One of two mirrored jaws that nip copper wire of 0.02 to 0.5 mm. Datum: its pivot, a 2 mm m6 dowel; the centreline where the jaws meet is 3 mm inward.

It rocks in a slot 3.49 ±0.012 mm high, which opens 2.3 mm ahead and ends 21.7 mm behind. Behind the pivot a wedge, 20° a side and 3.3 mm thick, pushes the tail outward with up to 197 N. Its flanks meet on the centreline 18.0 mm behind at rest, 12.8 mm when shut. Torque with the closing blow: 4.5 N m.

A spring, 1.6 mm outside and 6.3 mm long when shut, sits between the jaws 2.9 mm ahead. A bought carbide tip, from an 8 x 2.5 x 1.2 mm blank, forms the edge, at the underside.

The points reach at least 12.5 mm ahead and open 2.5 mm between them. Open, the pair passes a 13 mm hole. Yearly need: 2,000.

The edges must meet within microns, so the jaw is milled from O1 flat bar, hardened and ground: 3.455 mm thick, for 0.02 to 0.05 mm of play.

It reaches 15 mm ahead and 21 mm behind. A 5.7° swing opens the points 3 mm. The tail's 8 mm radius keeps the wedge's line pressure near 520 MPa. 4.5 N m, taken at mid-edge, gives about 370 MPa beside the spring's pocket.

A rebate, 1 mm deep, seats the carbide against a back wall, which takes the cut. The wall tapers out after the rear 4.7 mm of the 8 mm edge; from there to the point, silver braze alone holds the carbide. Behind it a steel land, 1.5 mm long, meets its twin and shares the blow. The closing plane lies 0.02 mm past the centreline, because the load takes up 0.025 mm in the eye. The shank behind stays 0.15 mm off the centreline.

A hollow step thins the blade to 2.5 mm, and a 35° bevel runs down to the edge. The spring gets a pocket 3 mm deep.

The model, in build123d:

```python
"""Right jaw."""

import math
from build123d import *

NOSE_D = 13
SLOT_W = 3.5
PIVOT_Y = 3
PIN_D = 2
RUNNING = 0.05  # added to the pin's diameter to give the eye's
JAW_PLAY, JAW_BACK = 0.045, 2.4  # 0.02 to 0.05 of play is left in the plated slot
EYE_D, EYE_MOUTH = PIN_D + RUNNING, 2.6  # reamed for the bought pin, with a lead-in
TIPS_FIRST = 0.005  # the closing plane stands this far back, so that the edges meet before the stop lands
EDGE_Y = TIPS_FIRST - PIVOT_Y - (EYE_D - PIN_D) / 2  # edge and stop land lie in this plane, which allows for the eye's play that the load takes up
STOP_L, STOP_R = 1.5, 3  # the stop lands behind the heels meet with the edges and share the blow
JAW_GAP = 0.15  # the shanks stay this far off the middle
JAW_T = SLOT_W - JAW_PLAY
JAW_REACH, EDGE_L, TIP_W, TIP_T = 15, 8, 0.6, 1
TIP_BACK = 2.2
TIP_CORNER = 1.2
ROOT_L, ROOT_BLEND, BLADE_T, HOLLOW_R = 5, 2, 2.5, 2.5
BEVEL = 35  # from the upright
EDGE_LAND = 0.08  # higher than the play lets the edges part, so that neither climbs the other
CAM_X, CAM_Y, CAM_R = 16.6, 6.9, 8  # centre and radius of the curve that rides on the wedge
TAIL_L, TAIL_CORNER, TAIL_LEAD = 21, 0.6, 0.4
SEAT_X, SEAT_D, SEAT_L, SEAT_MOUTH = -2.9, 1.8, 3, 2.1  # pocket of the jaw spring


def sin(angle):
    return math.sin(math.radians(angle))


def cos(angle):
    return math.cos(math.radians(angle))


def tan(angle):
    return math.tan(math.radians(angle))


JAW_INNER = JAW_GAP - PIVOT_Y
HEEL_X = EDGE_L - JAW_REACH
RELIEF_X = HEEL_X + STOP_L + math.sqrt(STOP_R**2 - (STOP_R - JAW_INNER + EDGE_Y) ** 2)
FLANK = math.degrees(math.atan2(CAM_Y - JAW_INNER, CAM_X) - math.asin(CAM_R / math.hypot(CAM_X, CAM_Y - JAW_INNER)))
CAM_START = (CAM_X + CAM_R * sin(FLANK), CAM_Y - CAM_R * cos(FLANK))
CAM_END = (TAIL_L, CAM_Y - math.sqrt(CAM_R**2 - (TAIL_L - CAM_X) ** 2))
TO_FACE = (Align.CENTER, Align.CENTER, Align.MAX)


def bevel_wedge():
    """What the wheel takes off to make the edge, seen along it."""
    z = EDGE_LAND - JAW_T / 2
    with BuildSketch(Plane.YZ.offset(HEEL_X), mode=Mode.PRIVATE) as wedge:
        with BuildLine():
            Polyline((EDGE_Y, z), (EDGE_Y + SLOT_W * tan(BEVEL), z + SLOT_W), (EDGE_Y, z + SLOT_W), close=True)
        make_face()
    return wedge.sketch


def jaw_outline(face_y=EDGE_Y):
    """The right jaw seen from above, about its pin, with its closing face at that y."""
    with BuildSketch(mode=Mode.PRIVATE) as outline:
        with BuildLine():
            Polyline(CAM_END, (TAIL_L, JAW_BACK), (-ROOT_L, JAW_BACK), (-JAW_REACH, TIP_W - PIVOT_Y), (-JAW_REACH, face_y),
                     ((face_y - JAW_INNER) / tan(FLANK), face_y), CAM_START)
            RadiusArc(CAM_START, CAM_END, -CAM_R)
        make_face()
        fillet(outline.vertices().group_by(Axis.Y)[-1].sort_by(Axis.X)[0], ROOT_BLEND)
        fillet(outline.vertices().group_by(Axis.X)[-1], TAIL_CORNER)
    return outline.sketch


def tip_rebate():
    """The right tip's seat in the underside of its jaw."""
    with BuildSketch(Plane.XY.offset(-JAW_T / 2), mode=Mode.PRIVATE) as rebate:
        with Locations((HEEL_X, EDGE_Y + TIP_BACK)):
            RectangleRounded(JAW_REACH, NOSE_D, TIP_CORNER, align=Align.MAX)
    return rebate.sketch


top = BLADE_T - JAW_T / 2
with BuildPart() as jaw:
    extrude(jaw_outline(), amount=JAW_T / 2, both=True)
    # The shank is set back behind the stop land
    with BuildSketch(), Locations((RELIEF_X - STOP_R, JAW_INNER)):
        SlotOverall(JAW_REACH, 2 * STOP_R, align=(Align.MIN, Align.MAX))
    extrude(amount=JAW_T, both=True, mode=Mode.SUBTRACT)
    # Hollow step down to the blade
    with BuildSketch(Plane.XZ), Locations((HEEL_X, top + HOLLOW_R)):
        Circle(HOLLOW_R)
        Rectangle(JAW_REACH, 2 * HOLLOW_R, align=(Align.MAX, Align.CENTER))
    extrude(amount=NOSE_D, both=True, mode=Mode.SUBTRACT)
    extrude(tip_rebate(), amount=TIP_T, mode=Mode.SUBTRACT)
    extrude(bevel_wedge(), amount=-JAW_REACH, mode=Mode.SUBTRACT)
    with Locations((0, 0, JAW_T / 2)):
        CounterSinkHole(EYE_D / 2, EYE_MOUTH / 2, counter_sink_angle=90)
    # The tail's lead-in to the slot
    with BuildSketch(Plane.XZ), Locations((TAIL_L, JAW_T / 2), (TAIL_L, -JAW_T / 2)):
        RegularPolygon(TAIL_LEAD, 4)
    extrude(amount=NOSE_D, both=True, mode=Mode.SUBTRACT)
    with Locations(Plane.XZ.offset(-JAW_INNER)), Locations((SEAT_X, 0)):
        Hole(SEAT_D / 2, SEAT_L)
        Cone(0, SEAT_MOUTH / 2, SEAT_MOUTH / 2, align=TO_FACE, mode=Mode.SUBTRACT)

result = jaw.part
```
